A light sensing arm ends in a narrow nose that carries a needle over wet tissue. A loose thread tail can drift in behind the nose. This part is a guard that fends it off.

- Fixing: a blind hole, 0.6 mm in diameter and 3 mm deep, in the underside of the arm. Its mouth is the datum, and it opens downwards.
- The arm's flank stands 0.8 mm from the hole's axis, towards the middle, down to 3.4 mm below the datum.
- From 9 mm down, the nose's side lies 5 mm across from the axis; at 14 mm its back is 2.9 mm in front of the axis. Seen from the front, the guard should end within 1 mm of that side, 12 to 16 mm below the datum, without touching.
- Load: only a thread's touch. The arm weighs 30 g and floats on springs, so the guard must be very light.
- Saline splashes; 5 a year.

A thread's touch needs no strength, and the arm can't carry much, so one piece of 0.5 mm wire is enough. Stainless 304 stands the saline. At five a year it is bent on pins.

The top 3 mm is glued into the 0.6 mm hole. The wire then runs straight down for 8 mm, 0.55 mm clear of the arm's flank, before it turns. From there it curves towards the nose on a 6 mm radius through 60°, and ends in a straight 1.5 mm.

This puts the free end 14 mm below the datum and 4.3 mm across. Counting the wire's thickness, it stops 0.6 mm short of the line of the nose's side, and stays 2.7 mm behind the nose's back. The bend is wide for so thin a wire, so it forms without kinking, and a thread slides along it.

CAD program (FreeCAD, mm):

```python
"""Nose hook. A wire that curls in behind the arm's nose; z = 0 is the mouth of its hole, in the arm's underside."""

from math import cos, radians, sin
import FreeCAD as App
import Part
from FreeCAD import Vector

HOOK_D = 0.5
HOOK_SEAT = 3
HOOK_DROP = 8
HOOK_RADIUS = 6
HOOK_ANGLE = 60
HOOK_TIP = 1.5

a = radians(HOOK_ANGLE)
x, z = HOOK_RADIUS * (1 - cos(a)), -HOOK_DROP - HOOK_RADIUS * sin(a)

shank = Part.makeCylinder(HOOK_D / 2, HOOK_SEAT + HOOK_DROP, Vector(0, 0, -HOOK_DROP))
section = Part.Face(Part.Wire(Part.makeCircle(HOOK_D / 2, Vector(0, 0, -HOOK_DROP))))
bend = section.revolve(Vector(HOOK_RADIUS, 0, -HOOK_DROP), Vector(0, -1, 0), HOOK_ANGLE)
tip = Part.makeCylinder(HOOK_D / 2, HOOK_TIP, Vector(x, 0, z), Vector(sin(a), 0, -cos(a)))

result = shank.multiFuse([bend, tip]).removeSplitter()
Part.show(result)
```
